- Passes the force of a clamp screw to a 30 mm painted steel ball, which locks a speaker's aim.
- Datum: the ball's centre, 22 mm above the flat face that closes the pocket from below.
- Screw: M8, flat tip 6.8 mm across, square to the stem and 2 mm below the datum. Tightened, its tip stands 18 mm from the datum.
- Pocket: 12.5 mm wide at its narrowest and 26 mm high, with its back wall 19 mm from the datum.
- Force: 1.9 kN, held for years.
- The part must not turn with the screw or drop out of line with it.
- Damp outdoor air; 20,000 needed yearly.

The screw's tip presses on 36 mm2, so 1.9 kN gives 52 MPa. A plastic pad would creep under that and the clamp would slacken. Die-cast A380 carries it, and the part needs no thread or drilling, only tumbling.

The back is a flat plate, 12 x 25.5 x 2.4 mm. It stands on the pocket's floor, which keeps it at the right height, and the pocket's sides stop it turning. Its play is 0.5 mm in width and height.

A round boss, 10.8 mm across, stands on the plate in line with the screw. Its end is dished to 15.05 mm radius, so the ball bears on about 85 mm2 at 22 MPa. That leaves 3 mm of metal between ball and screw. The flat back is also the parting face. The plate's edges rise 2.4 mm from it, and with no draft they would drag in the die. So they taper by 2 degrees, which leaves the back at 12 x 25.5 mm and takes 0.08 mm off each side at the plate's front.

CAD program (CadQuery, mm):

```python
"""Pressure cup. Metal, so that the clamp screw's tip does not sink into it. Its back lies on z = 0, and it stands on y = 0."""

import cadquery as cq

BALL_D = 30
BALL_H = 22
POCKET_H, CUP_W, CUP_BACK, CAST_PLAY = 26, 12, 18, 0.5
CLAMP_H = 20
SEAT_R = BALL_D / 2 + 0.05

cup = (
    cq.Workplane("XY")
    .rect(CUP_W, POCKET_H - CAST_PLAY, centered=(True, False))
    .extrude(2.4, taper=2)  # draft from the back, which is the parting face
    .edges("not #Z")
    .fillet(1)
)
boss = (
    cq.Workplane("XZ", origin=(0, CLAMP_H, 0))
    .polyline([(0, 0), (5.4, 0), (5.2, 5), (0, 5)])
    .close()
    .revolve(360, (0, 0), (0, 1))
)
seat = cq.Workplane("XY", origin=(0, BALL_H, CUP_BACK - BALL_D / 2 + SEAT_R)).sphere(SEAT_R)

result = cup.union(boss).cut(seat)
```
